A panel lifter's steering arm is a thin square tube that pivots near its rear end. Two of these pieces, one inside each side wall, strengthen the pivot and stop the arm at its lowest position.

Datum: pivot axis, x forward along the arm, y up.
- Tube: 50 square outside, 1.5 wall, corners rounded to 2.5 inside, open at x = -28.8. Each side wall has a 12 mm hole at x = 22 for fixing.
- Pivot: a bush in a 26 seat, right through wall and piece.
- Friction: a flat lining ring, 32.5 inside and 48 outside, is pressed on the outer face of each side wall round the pivot, and holds the arm at any height.
- Stop: a fixed round sleeve, 22 across. With the arm lowered, its centre lies at x = -43.2, y = -15.7.
- Someone leaning on the handle brings up to 420 Nm, shared by the pair.
- The upper stop is the tube's own end.
- 240 a year.

The stop pushes at a slant, with a lever of about 36, so leaning on the handle puts roughly 6 kN on each side of the pivot. On the tube's 1.5 wall alone, a 26 seat would see about 150 MPa. A 10 mm plate behind it brings that down to 20.

The plate is 42 high, so it slides into the 47 opening past the rounded corners. It reaches 40 forward, which puts solid metal behind the hole for a plug weld. The friction lining runs over that weld, so it is ground flush with the wall. A second weld runs at the tube's mouth, and ends below y = 15, so that the raised arm meets its stop with the tube and not with the bead.

Behind the tube the plate grows a short horn, hollowed to the sleeve's 11 radius. The contact is an arc about 12 long, so 6 kN gives some 50 MPa. The horn reaches down behind the tube's lower wall and pushes on its end, which spares the welds.

S355 is laser-cut to this flat shape. Only the pivot hole is cut smaller, 25.5 in plate and tube alike, and reamed to 26 after welding, through both together.

The part in CadQuery (millimetres):

```python
"""Arm heel. Doubles the tube's wall at the pivot; its horn is hollowed to the stop sleeve, and bears on the tube's end."""

import math
import cadquery as cq


def polar(r, angle):
    return r * math.cos(math.radians(angle)), r * math.sin(math.radians(angle))


ARM_RISE = 5
ARM_SWING = 25
ARM_W = 50
STOP_ARM, SLEEVE_D = 46, 22
HEEL_X = (-38, 40)
HEEL_H = 42
HEEL_T = 10
HORN_ROOT = -8
HEEL_SEAT = polar(-STOP_ARM, ARM_SWING - ARM_RISE)  # where the stop sleeve lies in the heel when the arm is lowered
ARM_TAIL = round(polar(STOP_ARM, ARM_RISE + ARM_SWING)[0] - SLEEVE_D / 2, 1)  # meets the stop sleeve when the arm is raised
ARM_SEAT = 26

(back, front), half, sole = HEEL_X, HEEL_H / 2, -ARM_W / 2
heel = (
    cq.Workplane("XY")
    .polyline([(front, -half), (front, half), (-ARM_TAIL, half), (-ARM_TAIL, HORN_ROOT), (back, sole), (-ARM_TAIL, sole), (-ARM_TAIL, -half)])
    .close()
    .extrude(HEEL_T)
    .pushPoints([HEEL_SEAT])
    .circle(SLEEVE_D / 2)
    .cutThruAll()
    .pushPoints([(0, 0)])
    .circle(ARM_SEAT / 2)
    .cutThruAll()
)

result = heel
```
